This piece closes the rear of a hospital cart's welded hood. Heights are from the hood's lower edge, x from the cart's middle.

It butts against two side walls that end at x = -280, with outer faces 400 mm apart. The roof plate lies on top, underside at 248.8 mm; its outline ends at x = -355 with corners of 70 mm radius, and the wall follows it.

It carries a voltmeter and a buzzer (22 mm bodies, 29 mm bezels, 36 mm deep), an antenna (M12 stud, 46 mm across) and two M20 vent plugs, 26 mm across, that air the batteries. Behind it, a seal land reaches 93 mm up, only 2.3 mm from the wall. A frame rail 51 mm away reaches 118 mm.

It is sprayed and wiped, and hands meet the lower edge. Twenty a year.

The wall is one laser-cut strip of 1.2 mm stainless 304, 248.8 mm high, with two corners rolled to 70 mm outside. Rolling needs no special tool and leaves no crease for dirt. The strip runs on 5 mm past each corner, so the butt welds lie on flat metal.

All fittings stay above the seal land. Voltmeter, buzzer and antenna sit in a row at 180 mm, 70 mm apart, above the frame rail, so that their leads have room behind. Their holes are 22.3, 22.3 and 12.2 mm.

The vents need a height difference to move air, so their 20.2 mm holes are on the centreline at 118 and 228 mm. The lower one's nut still clears the seal land, and the upper one's stays under the roof.

The lower rim is broken by 0.3 mm on both sides for the hands. The edges to be welded stay square.

The part in OpenSCAD (millimetres):

```openscad
// Rear wall.

$fn = 192;

BASE_LENGTH = 710;
BASE_WIDTH = 400;
CORNER_R = 70;
HOOD_HEIGHT = 250;
SKIN = 1.2;
EDGE_BREAK = 0.3;  // x 45 degrees, ground where a hand meets the cut edge of a sheet that is too large to tumble
SEAM_X = -280;
// on the rear wall
METER_AT = [-70, 180];
BUZZER_AT = [0, 180];
ANTENNA_AT = [70, 180];
VENT_ATS = [[0, 118], [0, 228]];
PANEL_HOLE = 22.3;
M12_HOLE = 12.2;
VENT_HOLE = 20.2;
eps = 0.01;

// A block on the base's outline, so far inside the hood's outer face at its bottom and at its top.
module base_block(inset_bottom, inset_top, height) {
    hull()
        for (x = [-1, 1], y = [-1, 1])
            translate([x * (BASE_LENGTH / 2 - CORNER_R), y * (BASE_WIDTH / 2 - CORNER_R), 0])
                cylinder(r1 = CORNER_R - inset_bottom, r2 = CORNER_R - inset_top, h = height);
}

// An upright band that follows the base's outline between two places along X,
// with the inner and outer edge of its lower rim broken.
module base_band(inset, thick, height, x_from, x_to) {
    inner = inset + thick;
    intersection() {
        difference() {
            hull() {
                base_block(inset + EDGE_BREAK, inset, EDGE_BREAK);
                translate([0, 0, EDGE_BREAK])
                    base_block(inset, inset, height - EDGE_BREAK);
            }
            translate([0, 0, -eps])
                base_block(inner, inner, height + 2 * eps);
            translate([0, 0, -eps])
                base_block(inner - EDGE_BREAK - eps, inner + eps, EDGE_BREAK + 2 * eps);
        }
        translate([x_from, -BASE_WIDTH, -eps])
            cube([x_to - x_from, 2 * BASE_WIDTH, height + 2 * eps]);
    }
}

difference() {
    base_band(0, SKIN, HOOD_HEIGHT - SKIN, -BASE_LENGTH, SEAM_X);
    translate([-BASE_LENGTH, 0, 0])
        rotate([90, 0, 90])
            linear_extrude(BASE_LENGTH) {
                for (at = [METER_AT, BUZZER_AT])
                    translate(at) circle(d = PANEL_HOLE);
                translate(ANTENNA_AT) circle(d = M12_HOLE);
                for (at = VENT_ATS)
                    translate(at) circle(d = VENT_HOLE);
            }
}
```
